The back of a desktop machine's metal housing is open for its connectors, and this panel closes it. It lies in a recess 72 mm wide, 42 mm high and 2 mm deep, open at the top and closed below by a floor; seen from inside, with x to the right and y up from the middle of the top edge, the housing has M2 threads at x ±32, y −10 and −34. A 5.5 x 2.1 power plug must pass at (−4.3, −11.5) and a micro-USB plug with a 10.6 x 8.5 mm body at (6.8, −16.7), both pushed in by pupils many times a day in dry rooms; 1,000 panels are needed a year.

A flat part with two openings is quickest as laser-cut sheet. 5052-H32 at 2 mm fills the recess flush, and it is tumbled and anodised to suit a metal housing.

The outline is 71.7 x 41.9 mm, which leaves 0.15 mm at each side and 0.1 mm at the bottom, so it drops in without filing. The power plug gets an 8 mm hole. The USB window is 11.5 x 9 mm, so the plug's body can enter by 0.45 mm a side in width and 0.25 mm in height.

The two connectors sit close together: only about 1.6 mm of metal remains between the openings. That is acceptable because the narrow place is short. The four M2 screws are countersunk, so nothing stands out at the back.

The part in build123d (millimetres):

```python
"""Rear panel. Drawn flat, as seen from inside: X to the right, Y up, Z inward from the outer face."""

from math import radians, tan
from build123d import *

LEAD_IN = 0.3
PITCH = {1.6: 0.35, 2: 0.4, 2.5: 0.45, 3: 0.5, 4: 0.7}
CLEAR = {1.6: 1.8, 2: 2.2, 2.5: 2.7, 3: 3.4, 4: 4.5}
SUNK_HEAD = {1.6: 3.2, 2: 4.5, 2.5: 5.6, 3: 6.72}
UP = (0, 0, 1)
SHELL_H = 42
PANEL_W = 72
PANEL_T = 2
PANEL_SCREWS = [(y, z) for y in (-32, 32) for z in (-10, -34)]
BOARD_Z = -18
JACK_Y, JACK_H, USB_Y, USB_WINDOW = -4.3, 6.5, 6.8, (11.5, 9)


def outline(corners):
    """A sketch through corners (x, y) or (x, y, fillet radius), anticlockwise."""
    with BuildSketch() as sketch:
        Polygon(*[c[:2] for c in corners], align=None)
        for x, y, radius in (c for c in corners if len(c) == 3):
            fillet(sketch.vertices().sort_by_distance((x, y, 0))[0], radius)
    return sketch.sketch


def oblong(x0, x1, y0, y1, radius=0):
    return outline([(x, y, radius) if radius else (x, y) for x, y in ((x0, y0), (x1, y0), (x1, y1), (x0, y1))])


def at_z(spots, z):
    return [(x, y, z) for x, y in spots]


def hole(spots, way, d, depth, end="through", kind="drill", mouth=0, counterbore=None):
    """Holes from spots along way. end: through, point (the drill's) or flat. kind: drill, fit (H7) or tap (d is the thread, depth its length)."""
    mouth = mouth or (d + 2 * LEAD_IN if kind == "fit" else 0)
    section = [(0, 0), (mouth / 2, 0), (d / 2, (mouth - d) / 2)] if mouth else [(0, 0), (d / 2, 0)]
    if counterbore:
        section = [(0, 0), (counterbore[0] / 2, 0), (counterbore[0] / 2, counterbore[1]), (d / 2, counterbore[1])]
    section.append((d / 2, depth))
    if end == "point":
        core, run_out = {"drill": (d, 0), "fit": (d - 0.2, 0.6), "tap": (d - PITCH.get(d, 0), 2 * PITCH.get(d, 0))}[kind]
        section += [(core / 2, depth), (core / 2, depth + run_out)] if run_out else []
        section.append((0, depth + run_out + core / 2 / tan(radians(70))))
    else:
        section.append((0, depth))
    cutter = Solid.revolve(Face(Wire.make_polygon([(r, 0, z) for r, z in section])), 360, Axis.Z)
    add([Plane(spot, z_dir=way) * cutter for spot in spots], mode=Mode.SUBTRACT)


def countersunk(spots, way, size, depth):
    hole(spots, way, CLEAR[size], depth, mouth=SUNK_HEAD[size])


with BuildPart() as panel:
    with BuildSketch():
        add(oblong(-PANEL_W / 2 + 0.15, PANEL_W / 2 - 0.15, -SHELL_H + 0.1, 0))
        with Locations((JACK_Y, BOARD_Z + JACK_H)):
            Circle(4, mode=Mode.SUBTRACT)  # 5.5 x 2.1 plug
        with Locations((USB_Y, BOARD_Z + 1.3)):
            RectangleRounded(*USB_WINDOW, 1.2, mode=Mode.SUBTRACT)  # micro USB plug, overmould 10.6 x 8.5
    extrude(amount=PANEL_T)
    countersunk(at_z(PANEL_SCREWS, 0), UP, 2, PANEL_T)

result = panel.part
```
